A stainless chamber sits inside a painted cabinet and is tied to the cabinet's front frame at four points. This part joins the chamber's side wall to one M4 screw that comes from the front. A fifth one, on its own, takes the chamber's earth screw. That makes 15,000 a year.

Take the screw's axis as datum. The chamber wall is flat, parallel to the axis and 16 mm from it. An insulating spacer, 12 mm across and 8 mm long, is clamped between the frame and your part's front face. On the side away from the chamber, insulation begins 17 mm from the axis. Nobody can reach behind the part to hold a nut.

The chamber's weight rests elsewhere. The worst load comes when the cabinet is laid on its back: 25 kg shared by four, about 61 N each along the screw. It is warm and dry there.

The part gets welded to stainless sheet, so it is stainless 304 too, 1.5 mm thick. It is a plain angle, 40 mm wide. One leg lies 24 mm along the chamber wall for the spot welds; the other stands out 26 mm and gives the 12 mm spacer a full seat.

Laid on its back, the cabinet bends the angle: 61 N × 14.5 mm over a section of 40 × 1.5² / 6 = 15 mm³ gives 59 MPa, well within the steel.

With no access for a nut, the thread has to be in the part. A collar drawn 1.1 mm out of the sheet gives 2.6 mm of M4 thread, nearly four turns. The same thread serves the earth screw.

At 15,000 a year a progressive die pays. It pierces, draws the collar, bends and cuts off in one pass.

CAD program (OpenSCAD, mm):

```openscad
// Chamber lug.

$fn = 96;

T = 1;
T2 = 1.5;
COLLAR = 1.1;  // height of a tapped collar
CH_W = 490;
CH_X = CH_W / 2;
PIVOT_X = 262;

eps = 0.01;

wall = CH_X + T - PIVOT_X;

function arc(c, r, from, to, n = $fn / 4) =
    [for (i = [0 : n]) let (a = from + (to - from) * i / n) c + r * [cos(a), sin(a)]];

// An angle of sheet, centred on y: a flat top from x = wall to end, and a leg down at the wall.
module strip(wall, end, drop, width, t) {
    bend = [wall + 2 * t, -2 * t];
    rotate([90, 0, 0])
        linear_extrude(width, center = true)
            polygon(concat(
                [[end, 0]],
                arc(bend, 2 * t, 90, 180),
                [[wall, -drop], [wall + t, -drop]],
                arc(bend, t, 180, 90),
                [[end, -t]]
            ));
}

// A tapped collar, drawn into the far side of the sheet.
module collar(d, t) {
    translate([0, 0, -t - COLLAR])
        cylinder(d = d + t, h = COLLAR + t / 2);
}

difference() {
    union() {
        strip(wall, 10, 24, 40, T2);
        collar(4, T2);
    }
    translate([0, 0, -T2 - COLLAR - eps])
        cylinder(d = 4, h = T2 + COLLAR + 2 * eps);
}
```
